The rubber diaphragm of an air spring would balloon on its own. Design the reinforcement that is moulded into it.
- The rubber is a ring 2 mm thick, from radius 63 to 124, with a half-round fold that rises between radius 82 and 100. The fold's centre is at radius 91, level with the ring's underside.
- 6 bar acts on the fold, which rolls as the inner edge moves 4 mm up and down.
- Eight M6 clamp screws pass through on radius 115, the first at 22.5°.
- Rubber must cover both faces and both rims.
- It goes into a hot two-part mould with the rubber.
- Needed: 48 a year.

The fold's mean radius is 8 mm, so at 6 bar it pulls with 0.6 × 8 = 4.8 N per millimetre of edge. A layer of polyester cloth 0.5 mm thick carries that at about 10 N/mm² and still bends as the fold rolls, which a metal layer would not do for long.

The cloth lies in the middle of the rubber, with 0.75 mm over each face, and follows the fold at the same 8 mm radius. It runs from radius 64 to 123, so 1 mm of rubber closes each rim. Eight 6.6 mm holes let the clamp screws through, with 4.7 mm of cloth outside them.

It is cut flat by laser from rubber-dipped cloth, which needs no die, and the diaphragm's own hot mould sets the fold. The fold takes 23.1 mm of cloth over a span of 15.9 mm, so the flat blank must be 7.3 mm wider than the moulded ring: from radius 64 to 130.3, with its holes on radius 122.3. The mould draws the outer part in to the radii above, which closes a loose weave by about 6% there.

The model, in OpenSCAD:

```openscad
// Diaphragm ply. Polyester cloth that carries the fold's pull, 5 N/mm at 6 bar.

$fn = 96;

CLEAR_6 = 6.6;
POT_MOUTH_R = 100;
DIAPHRAGM_R = 124;
DIAPHRAGM_T = 2;
PISTON_R = 81;
PISTON_LAND_R = 62;
PLY_T = 0.5;
PLY_MARGIN = 1;
RING_SCREW_R = 115;
RING_SCREWS = 8;

module holes_on_circle(count, r, d, depth, start = 0) {
    for (k = [0 : count - 1])
        rotate([0, 0, (k + start) * 360 / count])
            translate([r, 0, 0])
                cylinder(d = d, h = depth);
}

// A layer of this thickness in the middle of the diaphragm, so much short of its edges.
module folded_ring(t, margin = 0) {
    fold = (POT_MOUTH_R + PISTON_R + 1) / 2;
    r = (POT_MOUTH_R - PISTON_R - 1 - DIAPHRAGM_T) / 2;
    inner = PISTON_LAND_R + 1 + margin;
    outer = DIAPHRAGM_R - margin;
    under = (DIAPHRAGM_T - t) / 2;

    rotate_extrude($fn = 240)
        difference() {
            union() {
                intersection() {
                    translate([fold, 0]) circle(r + t / 2, $fn = 96);
                    translate([inner, under]) square([outer - inner, 2 * r]);
                }
                translate([inner, under]) square([outer - inner, t]);
            }
            translate([fold, 0]) circle(r - t / 2, $fn = 96);
        }
}

difference() {
    folded_ring(PLY_T, PLY_MARGIN);
    holes_on_circle(RING_SCREWS, RING_SCREW_R, CLEAR_6, DIAPHRAGM_T, 0.5);
}
```
